Two of these, side by side at 154 mm centres, lift cartons of up to 30 kg from above: 15 kg each, 500 pieces a year. The part is both beam and vacuum chamber, at up to 0.85 bar below the air outside. Together the two must stay within a 400 × 300 mm carton.

From the middle of its top face:
- carrier plate above: four M5 screws at 76 mm along, 112 mm across;
- ejector inside, 150 × 36 × 22 mm, against the roof: collars Ø19 at 132 mm and Ø27 at 85 mm along, six M4 screws at 38 × 26 mm round 104 mm;
- vacuum switch port G1/8, 96 mm along, 40 mm across.

Below go Ø34 cups with 6 mm long G1/8 threads. Each holds 45 N on cardboard. With half of them leaking, the load must still be held three times over. Both ends are closed by plates that come off for service, each with four M4 screws at 112 mm across, 35 mm in height, round the middle of the end.

A long chamber with one section all through suits extrusion, and 500 pieces a year justify a die. The section is 125 × 48 mm, sawn at 300 mm, in 6063-T6. It is then drilled, tapped and painted.

Walls are 3 mm. The floor thickens to 6 mm under three rows of cups, so their G1/8 threads hold over their full length. Eight cups a row make 24. Twelve of them hold 540 N, against 147 N of load, or 3.7 times.

The roof is flat over 64 mm, so the ejector slides in from an open end and lifts against it. At 0.85 bar the plain span sees at most about 30 MPa. Beside it the roof is 6 mm thick, for the switch port's thread.

Each corner has a 12 mm boss. The carrier's M5 and the end plates' M4 threads end blind in these, so those screws can't leak.

CAD program (build123d, mm):

```python
"""Vacuum bar. Its origin is at mid-height, 24 mm below the middle of the top face; x runs along the bar, and z is up."""

from build123d import *

BAR_L = 300
BAR_W = 125
BAR_H = 48
BAR_WALL = 3
BAR_RIB = 6
BAR_RIB_W = 20
BAR_BOSS = 12
BAR_END_SCREWS, BAR_SCREWS = (112, 35), (76, 112)
CUP_PITCH = (38, 40)
CUP_GRID = (8, 3)
G18, G14, G12 = 9.73, 13.16, 20.96  # ISO 228 pipe threads
EJECTOR_PORTS = ((132, G14, 19), (85, G12, 27))  # inlet and exhaust: place along the bar, thread, and the collar that stands through the bar's wall
EJECTOR_SCREWS, EJECTOR_SCREW_X = (38, 26), 104
SENSE_PORT = (96, 40)
PITCH = {3: 0.5, 4: 0.7, 5: 0.8, 6: 1, 8: 1.25, 10: 1.5, 12: 1.75, 18: 1, G18: 0.907, G14: 1.337, G12: 1.814}  # M18 is a fine thread
CLEAR = {3: 3.4, 4: 4.5, 5: 5.5, 6: 6.6, 8: 9, 10: 11, 12: 13.5}
DOWN = (Align.CENTER, Align.CENTER, Align.MAX)
FLIP = Rot(180, 0, 0)
SIDES = (1, -1)


def outline(*corners, plane=Plane.XY):
    """A polygon; a third number rounds that corner, or chamfers it if it is negative."""
    area = sum(a[0] * b[1] - b[0] * a[1] for a, b in zip(corners, corners[1:] + corners[:1]))
    with BuildSketch(plane) as sketch:
        Polygon(*[c[:2] for c in corners][::1 if area > 0 else -1], align=None)
        for x, y, size in (c for c in corners if len(c) > 2):
            corner = sketch.vertices().sort_by_distance((x, y, 0))[0]
            fillet(corner, size) if size > 0 else chamfer(corner, -size)
    return sketch.sketch


def grid_of(pitches, x=0, y=0, z=0, counts=(2, 2), facing=Pos()):
    (dx, dy), (nx, ny) = pitches, counts
    return [Pos(x + (i - (nx - 1) / 2) * dx, y + (k - (ny - 1) / 2) * dy, z) * facing for i in range(nx) for k in range(ny)]


def facing_to(origin, out, x_dir):
    """A place on a face, with z pointing out of it."""
    return Location(Plane(origin=origin, x_dir=x_dir, z_dir=out))


def drill(places, d, depth):
    with Locations(*places):
        Cylinder(d / 2, depth, align=DOWN, mode=Mode.SUBTRACT)


def tap_blind(places, m, depth, spare_pitches=3):
    drill(places, m, depth)
    drill(places, round(m - PITCH[m], 1), depth + spare_pitches * PITCH[m])


def bar_screws(y, z):
    return grid_of(BAR_SCREWS, 0, y, z)


def cup_places():
    return grid_of(CUP_PITCH, z=-BAR_H / 2, counts=CUP_GRID, facing=FLIP)


def ejector_screws(z):
    return grid_of(EJECTOR_SCREWS, EJECTOR_SCREW_X, 0, z, (3, 2))


def ejector_holes(z, depth):
    """For the ejector's collars and screws."""
    for x, _, collar in EJECTOR_PORTS:
        drill([Pos(x, 0, z)], collar + 1, depth)
    drill(ejector_screws(z), CLEAR[4], depth)


def sense_port():
    """Leads the bar's vacuum to its switch."""
    return Pos(*SENSE_PORT, BAR_H / 2)


def bar_chamber():
    """The vacuum chamber's section: a rib over each row of cups, a flat roof over the ejector, and in each corner a boss in which the screws end blind."""
    y, z, rib_z = BAR_W / 2 - BAR_WALL, BAR_H / 2 - BAR_WALL, BAR_H / 2 - BAR_RIB
    yb, zb, outer, inner = BAR_W / 2 - BAR_BOSS, BAR_H / 2 - BAR_BOSS, CUP_PITCH[1] - 8, BAR_RIB_W / 2
    quarter = [(y, zb, 2), (yb, zb, 3), (yb, rib_z, 2), (outer, rib_z, 1), (outer, z, 1), (inner, z, 1), (inner, rib_z, 1)]
    roof, floor = (part + [(-a, b, r) for a, b, r in part[::-1]] for part in (quarter[:-2], quarter))
    return outline(*roof, *[(-a, -b, r) for a, b, r in floor])


def bar_end(side):
    return facing_to((side * BAR_L / 2, 0, 0), (side, 0, 0), (0, 1, 0))


with BuildPart() as p:
    with BuildSketch(Plane.YZ):
        RectangleRounded(BAR_W, BAR_H, 2)
        add(bar_chamber(), mode=Mode.SUBTRACT)
    extrude(amount=BAR_L / 2, both=True)
    drill(cup_places() + [sense_port()], G18, BAR_RIB)
    tap_blind(bar_screws(0, BAR_H / 2), 5, 7)
    ejector_holes(BAR_H / 2, BAR_WALL)
    tap_blind([bar_end(side) * at for side in SIDES for at in grid_of(BAR_END_SCREWS)], 4, 9)

result = p.part
```
